A wafer robot's forearm turns on this post, which stands on the upper arm's floor plate. Zero is the plate's underside, on the elbow's axis.

From below upward, the post meets:
- the plate, 3 mm thick, with a 13 mm hole and three M3 threads on a 22 mm circle;
- two 6800 bearings (10 mm bore, 5 mm wide) at +4 to +9 and +24 to +29 mm, with a loose sleeve between them;
- a belt pulley with a 10 mm bore at +29 to +39 mm. It must not turn on the post, and has a set screw at +35 mm.

At the lift's lowest point the elbow passes over a motor 11 mm below the plate. Eight thin wires, 2.6 mm as a bundle, come down through the plate 22 mm from the axis and must rise through the elbow's middle.

Forearm, hand and wafer load the post with about 2.2 N m of bending. Cleanroom, 20 to 24 °C. We need 40 a year.

Wires have to rise through the elbow's centre, so the post is hollow, with a 5 mm bore. It is turned from 303 stainless steel, which machines well and is nearly three times as stiff as aluminium. With that bore, a 10 mm journal has a section modulus of 92 mm³, so 2.2 N m bend it at 24 MPa.

The journal is 10.006 mm, a light press fit in the bearings. They stand on a shoulder at +4 mm. Above them the post is 9.98 mm thick, so that the pulley slides on, and a flat 1 mm deep gives its set screw a hold.

The flange is 30 mm across and 5 mm thick, and bears on the plate from below. With 3 mm screw heads under it, 3 mm remain over the motor. A 12.98 mm collar centres the post in the plate. A slot 4 mm wide runs through the flange from its edge to the bore and lets the wires in, between two of the three screws.

The model, in OpenSCAD:

```openscad
// Elbow post. The hand's wires come in by the slot in its flange and rise through its bore.
// z = 0 lies 2 mm below the plate's underside, so heights here are 2 more than the brief's.

$fn = 96;

ELBOW_POST_TOP = 41;
WIRE_WAY = 4;
CLEARANCE = 3.4;  // M3
journal = (10 + 0.006) / 2;  // k5
top = ELBOW_POST_TOP;

flange_radius = 15;
flange_bottom = -3;
flange_top = 2;
bore_radius = 2.5;
bore_chamfer = 0.5;
screw_circle = 22;
screw_count = 3;
eps = 0.01;

module flange() {
    difference() {
        translate([0, 0, flange_bottom])
            cylinder(r = flange_radius, h = flange_top - flange_bottom);

        // wire slot
        translate([-16, -WIRE_WAY / 2, flange_bottom - eps])
            cube([16, WIRE_WAY, flange_top - flange_bottom + 2 * eps]);
    }
}

module post() {
    rotate_extrude()
        polygon([
            [0, flange_top], [6.49, flange_top], [6.49, 5], [6.2, 5], [6.2, 6],
            [journal, 6], [journal, 31], [4.99, 31.2],
            [4.99, top - 0.5], [4.5, top], [0, top]
        ]);
}

module bore() {
    rotate_extrude()
        polygon([
            [0, flange_bottom - eps], [bore_radius, flange_bottom - eps],
            [bore_radius, top - bore_chamfer],
            [bore_radius + bore_chamfer + eps, top + eps], [0, top + eps]
        ]);
}

difference() {
    union() {
        flange();
        post();
    }
    bore();

    // flat at the top of the post
    translate([4, -4, 34])
        cube([2, 8, top - 34 + eps]);

    // clearance holes
    for (k = [0 : screw_count - 1])
        rotate([0, 0, 360 * k / screw_count])
            translate([screw_circle / 2, 0, flange_bottom - eps])
                cylinder(d = CLEARANCE, h = 8 + eps);
}
```
